This is the standing part of a revolving tailstock centre. It sits in the lathe's quill and carries the spindle's bearings. We need 1,500 a year.

Positions run from a datum 12 mm in front of the Morse gauge line, positive toward the work.

- Quill: Morse 3, 23.825 mm at the gauge line, narrowing 0.0502 per mm.
- Tail plug: seats at -86, M14 x 1, reaches 17 mm in.
- Needle bearing: 16 outside, from -35 to -25, pressed in from the front.
- Thrust bearing: 35 outside, on a shim whose rear face is at 7. It must find its own centre.
- Ball bearing: 42 outside, from 20 to 29, clamped by an M45 x 1 ring that ends at 35.5.
- Spindle: 16 mm behind the thrust bearing.
- Turning ring ahead: starts at 29.8, with a 51 mm recess whose floor is at 36.5. Chips must not pass it.

Thrust is 3,000 N and side load 300 N at 85. Keep the head under 65 mm across.

The taper is seated again and again and must stay true to the bearing seats, so shank and head are one piece. It is turned from 20MnCr5 bar, case-hardened to 60 HRC except at the threads, then ground.

The bore steps up toward the front, so every bearing goes in from that end. A 17 mm bore clears the spindle by 0.5 mm all round. A 15 degree lead-in guides the needle bearing to its shoulder. The thrust pocket is 36 mm, which leaves the 35 mm washer free to centre itself.

The shank's wall is about 3 mm at its thinnest. At the gauge line the side load gives at most 300 x 97 / 984 = 30 N/mm², so the hollow shank is strong enough.

The 58 mm head ends in a 50 mm nose. It reaches 5.7 mm into the turning ring with 0.5 mm of gap all round, as a labyrinth. Run-out grooves 0.3 mm deep let the grinding wheel finish the bearing seats up to their shoulders.

The part in FreeCAD (millimetres):

```python
"""Housing."""

import FreeCAD as App
import Part
from FreeCAD import Vector
from math import radians, tan

EDGE = 0.5  # broken edges
RELIEF_W, RELIEF_H = 2, 0.3  # run-outs for the grinding wheel
FINE = 1
BALL_OD = 42
BALL_W = 9
THRUST_OD = 35
THRUST_H = 10
NEEDLE_OD = 16
NEEDLE_L = 10
SPACER_W = 0.5
NEEDLE_SEAT = NEEDLE_OD - 0.015
GAUGE_D, TAPER, GAUGE_IN = 23.825, 0.0502, 81  # Morse 3 shank, DIN 228: 81 from the gauge line to the end of the tail
TAPER_L, PLUG_L = 86, 7
GAUGE_OUT = TAPER_L + PLUG_L - GAUGE_IN  # this much of the taper stands out of the quill
LARGE_D = GAUGE_D + TAPER * GAUGE_OUT
SMALL_D = LARGE_D - TAPER * TAPER_L
NECK_D, NECK_L, NECK_R = 24, 1.5, 0.8
HEAD_D, HEAD_FRONT, HEAD_CHAMFER, BACK_ANGLE = 58, 29, 1.5, 15
HEAD_BACK = NECK_L + ((HEAD_D - NECK_D) / 2 - HEAD_CHAMFER) * tan(radians(BACK_ANGLE))
SPIGOT_D, SPIGOT_END, SPIGOT_R = 50, 35.5, 0.8  # reaches into the turning ring as a labyrinth
POCKET_D, POCKET_Z, SHOULDER_D, COLLAR_L = THRUST_OD + 1, 7, 38, 2.5  # thrust bearing's pocket, ball bearing's shoulder
SHANK_BORE, BORE_CHAMFER, NEEDLE_Z, NEEDLE_LAND = 17, 1.5, -35, 1
LEAD_IN_Z = NEEDLE_Z + NEEDLE_L + NEEDLE_LAND
LEAD_IN_END = LEAD_IN_Z + (SHANK_BORE - NEEDLE_SEAT) / 2 / tan(radians(15))
THRUST_Z = POCKET_Z + SPACER_W
COLLAR_Z = THRUST_Z + THRUST_H
SHOULDER = COLLAR_Z + COLLAR_L
RING_Z = SHOULDER + BALL_W
MOUTH_RELIEF_Z = RING_Z - 1
PLUG_THREAD = 14
PLUG_TAP_L = 19
TAIL_BORE = PLUG_THREAD - FINE
RING_THREAD = 45


def drill_point(d, angle=140):
    return d / 2 / tan(radians(angle / 2))


def turned(points):
    """Solid of revolution about Z from (radius, z) points."""
    outline = [Vector(r, 0, z) for r, z in points]
    face = Part.Face(Part.makePolygon(outline + outline[:1]))
    return face.revolve(Vector(0, 0, 0), Vector(0, 0, 1), 360)


def circles_at(shape, radius, z):
    return [e for e in shape.Edges if isinstance(e.Curve, Part.Circle)
            and abs(e.Curve.Radius - radius) < 1e-5 and abs(e.Curve.Center.z - z) < 1e-5]


centre = drill_point(2 * EDGE, 60)
housing = turned([
    (0, -TAPER_L), (SMALL_D / 2 - EDGE, -TAPER_L), ((SMALL_D + TAPER * EDGE) / 2, EDGE - TAPER_L),
    (LARGE_D / 2, 0), (NECK_D / 2, EDGE), (NECK_D / 2, NECK_L),
    (HEAD_D / 2 - HEAD_CHAMFER, HEAD_BACK), (HEAD_D / 2, HEAD_BACK + HEAD_CHAMFER),
    (HEAD_D / 2, HEAD_FRONT - EDGE), (HEAD_D / 2 - EDGE, HEAD_FRONT), (SPIGOT_D / 2, HEAD_FRONT),
    (SPIGOT_D / 2, SPIGOT_END - EDGE), (SPIGOT_D / 2 - EDGE, SPIGOT_END), (0, SPIGOT_END)])
for d, z, radius in ((NECK_D, NECK_L, NECK_R), (SPIGOT_D, HEAD_FRONT, SPIGOT_R)):
    housing = housing.makeFillet(radius, circles_at(housing, d / 2, z))

# plug thread, needle seat with shoulder and lead-in, thrust pocket, ball seat, ring thread
bore = turned([
    (0, -TAPER_L), (PLUG_THREAD / 2 + EDGE, -TAPER_L), (PLUG_THREAD / 2, centre - TAPER_L),
    (PLUG_THREAD / 2, PLUG_TAP_L - TAPER_L), (TAIL_BORE / 2, PLUG_TAP_L - TAPER_L),
    (TAIL_BORE / 2, NEEDLE_Z), (NEEDLE_SEAT / 2, NEEDLE_Z), (NEEDLE_SEAT / 2, LEAD_IN_Z),
    (SHANK_BORE / 2, LEAD_IN_END), (SHANK_BORE / 2, POCKET_Z - BORE_CHAMFER),
    (SHANK_BORE / 2 + BORE_CHAMFER, POCKET_Z), (POCKET_D / 2, POCKET_Z),
    (POCKET_D / 2, SHOULDER - (SHOULDER_D - POCKET_D) / 2), (SHOULDER_D / 2, SHOULDER),
    (BALL_OD / 2, SHOULDER), (BALL_OD / 2, MOUTH_RELIEF_Z - EDGE),
    (BALL_OD / 2 + EDGE, MOUTH_RELIEF_Z), (RING_THREAD / 2, MOUTH_RELIEF_Z),
    (RING_THREAD / 2, SPIGOT_END - EDGE), (RING_THREAD / 2 + EDGE, SPIGOT_END), (0, SPIGOT_END)])
reliefs = [Part.makeCylinder(d / 2 + RELIEF_H, width, Vector(0, 0, z))
           for d, z, width in ((NEEDLE_OD, NEEDLE_Z, NEEDLE_LAND), (POCKET_D, POCKET_Z, RELIEF_W),
                               (BALL_OD, SHOULDER, RELIEF_W), (RING_THREAD, MOUTH_RELIEF_Z, RELIEF_W))]
housing = housing.cut(bore.multiFuse(reliefs)).removeSplitter()

result = housing
Part.show(result)
```
